The operator's console hangs on a swing arm. Design the housing that joins the arm to its upright pivot pin and lets the cable turn from one into the other.

Take the pin's axis and the top of its 72 mm collar as datum. Above the collar the pin has a spigot, 30 mm in diameter and 4 mm high, with a 12 mm bore. A 9 mm cable comes up through it. The arm is a steel tube, 50 mm square, level, with its axis 51 mm above the collar. It starts 66 mm in front of the pin's axis and runs forward.

The cable has no plug, but a finger must be able to guide it round the corner. A person leaning on the keyboard gives 175 N m of bending at the pin and 170 N m of twist. 60 a year.

A piece of box section does all of this: S235, 60 x 80 x 4 mm, sawn to 144 mm. The arm slides in with 1 mm at each side, so it can be set straight before welding.

The tube is higher than the arm needs. The arm lies against the upper wall, where the console's weight presses its rear end, and 22 mm stay free below it for the cable to turn. At the sleeve's mouth the weight pulls the arm down, away from that wall, so the weld there must carry it. The front end lies 110 mm before the pin, so the arm enters by 44 mm.

Behind the pin the tube runs on for 34 mm and stays open, which is where the finger goes in. A standard plug for 60 x 80 tube can close it.

A 30 mm hole in the lower wall only takes the pin's spigot, which ends flush with the 4 mm wall. Even with the hole taken out of the section, bending is a mere 175,000 / 15,100 = 12 MPa.

The model, in FreeCAD:

```python
"""Arm sleeve. The origin lies on the tube's axis at its front end, with y to the rear and z up: the pin's axis is at y = 110, and the top of its collar at z = -40."""

import FreeCAD as App
import Part
from FreeCAD import Vector

PIVOT_Y = 262
SLEEVE = (60, 80, 4)  # w, h, wall; outside corners are 2 x wall
SLEEVE_Y = 152
SLEEVE_END = 296
DOWN = Vector(0, 0, -1)


def rounded_bar(w, h, r, start, end):
    """A bar along y, centred on the axis, with its four long edges rounded."""
    bar = Part.makeBox(w, end - start, h, Vector(-w / 2, start, -h / 2))
    long_edges = [e for e in bar.Edges if abs(e.tangentAt(e.FirstParameter).y) > 0.9]
    return bar.makeFillet(r, long_edges)


def tube(size, start, end):
    w, h, wall = size
    outside = rounded_bar(w, h, 2 * wall, start, end)
    inside = rounded_bar(w - 2 * wall, h - 2 * wall, wall, start, end)
    return outside.cut(inside)


part = tube(SLEEVE, 0, SLEEVE_END - SLEEVE_Y)
part = part.cut(Part.makeCylinder(30 / 2, SLEEVE[1], Vector(0, PIVOT_Y - SLEEVE_Y, 0), DOWN))

result = part
Part.show(result)
```
